Where a live metal tab leaves an earthed steel casing, it must be held, guided and insulated. Heights are from the casing's axis; the tab's centre is the datum across and along.

- Casing: 150 mm outside radius, 0.8 mm thick, with a window 30 mm across × 13 mm along and 2 mm corners.
- Two M3 rivet nuts sit 20 mm either side of centre, square to the curved casing. Their heads are 6 mm across and 0.4 mm high.
- Tab: 20 × 3 mm. Below 143 mm it widens to 23 mm, and these shoulders must be stopped when the cable pulls.
- Cable: 100 N in any direction, at 170.5 mm height. Inside the casing the tab's foot lies on a fibre packing, which takes any inward push.
- At least 4 mm between tab and steel.
- The casing may reach 250 °C here.

1,200 are needed a year. The piece is fitted from outside, over the tab.

Steatite insulates well at this temperature and costs less than alumina. The piece is die-pressed along the tab's direction with its slot, drilled green for the slanted screws, and fired.

A 52 × 18 mm body saddles the casing and rises only 4 mm above its crown. A spigot of 29.4 × 12.4 mm fills the window and reaches down to 143 mm, where the shoulders bear. The slot is therefore 11 mm deep. A sideways 100 N, acting 16.5 mm above it, puts 250 N on its top edge and 150 N on its bottom edge.

The slot is 20.6 × 3.6 mm. Play of 0.3 mm per side, here and in the window, allows for firing scatter. The tab is 5 mm from the steel when centred and 4.4 mm at worst.

The screw holes are 3.7 mm, with 7.4 mm pockets for heads and spring washers. Shallow reliefs underneath clear the rivet nut heads and leave 2.9 mm of ceramic under each screw seat.

The part in CadQuery (millimetres):

```python
"""Lead lock. It saddles the shell. Its spigot lines the window, keeps the live tab 5 from the steel and holds it over a depth of 11."""

from math import asin, degrees
import cadquery as cq

SHELL_R = 150
TAB_W = 20
TAB_T = 3
SHOULDER_Z = 143
LOCK, LOCK_HEIGHT, LOCK_CORNER, LOCK_PLAY = (52, 18), 4, 2, 0.6
WINDOW, WINDOW_CORNER = (30, 13), 2
SCREW_X, SCREW_SEAT, SCREW_HOLE, SCREW_POCKET = 20, 3.5, 3.7, 7.4
RIVNUT_HEAD = 6
RIVNUT_RELIEF = 0.6
SCREW_ANGLES = [degrees(asin(x / SHELL_R)) for x in (-SCREW_X, SCREW_X)]


def rounded_block(length, width, corner, depth):
    """A block with rounded corners, hanging from the top of the lock."""
    return (
        cq.Workplane("XY", origin=(0, 0, SHELL_R + LOCK_HEIGHT))
        .rect(length, width)
        .extrude(-depth)
        .edges("|Z")
        .fillet(corner)
    )


shell = cq.Workplane("XZ").circle(SHELL_R).extrude(LOCK[1], both=True)
spigot = rounded_block(
    WINDOW[0] - LOCK_PLAY,
    WINDOW[1] - LOCK_PLAY,
    WINDOW_CORNER,
    SHELL_R + LOCK_HEIGHT - SHOULDER_Z,
)
tab = rounded_block(TAB_W + LOCK_PLAY, TAB_T + LOCK_PLAY, LOCK_PLAY, SHELL_R)

lock = (
    rounded_block(*LOCK, LOCK_CORNER, 2 * LOCK_HEIGHT)
    .faces(">Z")
    .chamfer(0.5)
    .cut(shell)
    .union(spigot)
    .cut(tab)
)

# rivnut relief, screw hole and head pocket, along z
relief = (
    cq.Workplane("XY", origin=(0, 0, SHELL_R - RIVNUT_RELIEF))
    .circle((RIVNUT_HEAD + LOCK_PLAY) / 2)
    .extrude(2 * RIVNUT_RELIEF)
)
hole = (
    cq.Workplane("XY", origin=(0, 0, SHELL_R))
    .circle(SCREW_HOLE / 2)
    .extrude(SCREW_SEAT + LOCK_HEIGHT)
)
pocket = (
    cq.Workplane("XY", origin=(0, 0, SHELL_R + SCREW_SEAT))
    .circle(SCREW_POCKET / 2)
    .extrude(LOCK_HEIGHT)
)
screw = relief.union(hole).union(pocket)
for angle in SCREW_ANGLES:
    lock = lock.cut(screw.rotate((0, 0, 0), (0, 1, 0), angle))

result = lock
```
